In a multicopter's outrunner motor the bell turns round the stator and carries the propeller hub. This part guides the bell in two bearings.

Heights count from the lower bearing's underside.

- Bearings with a 10 mm bore at 0 to 6 and 17.5 to 23.5 mm, with a spacer between their inner rings.
- A loose spacer, 23.5 to 28 mm.
- The bell's eye, 11 mm bore, 28 to 33 mm. It must sit without play.
- The hub lies on the bell from 33 mm up, has a 14 mm bore and needs centring. It is bolted to the bell, so no drive torque passes here.
- The inner rings must be held from below, through a 19 mm opening.
- Lift of 120 N upward; 5 N m of tilt from fast manoeuvres; up to 6,300 rpm.
- Rain and spray reach it.
- 600 a year.

Lift pushes the bell upward, so the shaft needs a head above it. The head is 13.96 mm across and 2.5 mm high, and the same diameter centres the hub. Below it an 11.04 mm seat presses into the bell's 11 mm eye, and a 10.005 mm journal takes both bearings lightly tight. The diameters shrink downward, so everything goes on from one end.

At the foot is an M6 thread for a screw and washer. The shaft ends 0.2 mm inside the lower bearing, so the washer clamps the rings and not the shaft.

A 5 mm bore, 32 mm deep, takes out about 5 g. The section left, 10 x 5 mm, has a modulus of 92 mm³, and 5 N m makes 54 MPa.

I turn it from 303 stainless, which cuts freely and needs no coating on the fits. Journal, seat, head and thread come from one chucking, so they run true.

CAD program (CadQuery, mm):

```python
"""Motor shaft. Its head carries the thrust of the bell and centres the hub. The lower bearing's underside lies on z = 12, and z points up."""

import cadquery as cq

PITCH = {3: 0.5, 4: 0.7, 5: 0.8, 6: 1}
POD_TOP = 13
BEARING_BORE = 10
JOURNAL = BEARING_BORE + 0.005
BASE_FOOT = POD_TOP - 1
BELL_ROOF = 40
BELL_TOP = 45
SHAFT_HEAD, SHAFT_HEAD_H, SHAFT_END, SHAFT_TAP, SHAFT_HOLLOW = 14, 2.5, BASE_FOOT + 0.2, 11, 32
BELL_EYE, SHAFT_PRESS = 11, 0.04


def shaft_profile():
    r, seat, head, top = JOURNAL / 2, (BELL_EYE + SHAFT_PRESS) / 2, (SHAFT_HEAD - 0.04) / 2, BELL_TOP + SHAFT_HEAD_H
    return [(r - 0.4, SHAFT_END), (r, SHAFT_END + 0.4), (r, BELL_ROOF + 0.2), (seat, BELL_ROOF + 1), (seat, BELL_TOP), (head, BELL_TOP), (head, top - 0.5), (head - 0.5, top)]


result = (
    cq.Workplane("XZ")
    .polyline([(0, SHAFT_END), *shaft_profile(), (0, BELL_TOP + SHAFT_HEAD_H)])
    .close()
    .revolve(360, (0, 0), (0, 1))
    .faces("<Z").workplane(origin=(0, 0, SHAFT_END))
    .hole(6, SHAFT_TAP)
    .faces("<Z").workplane(origin=(0, 0, SHAFT_END))
    .hole(6 - PITCH[6], SHAFT_HOLLOW)
)
```
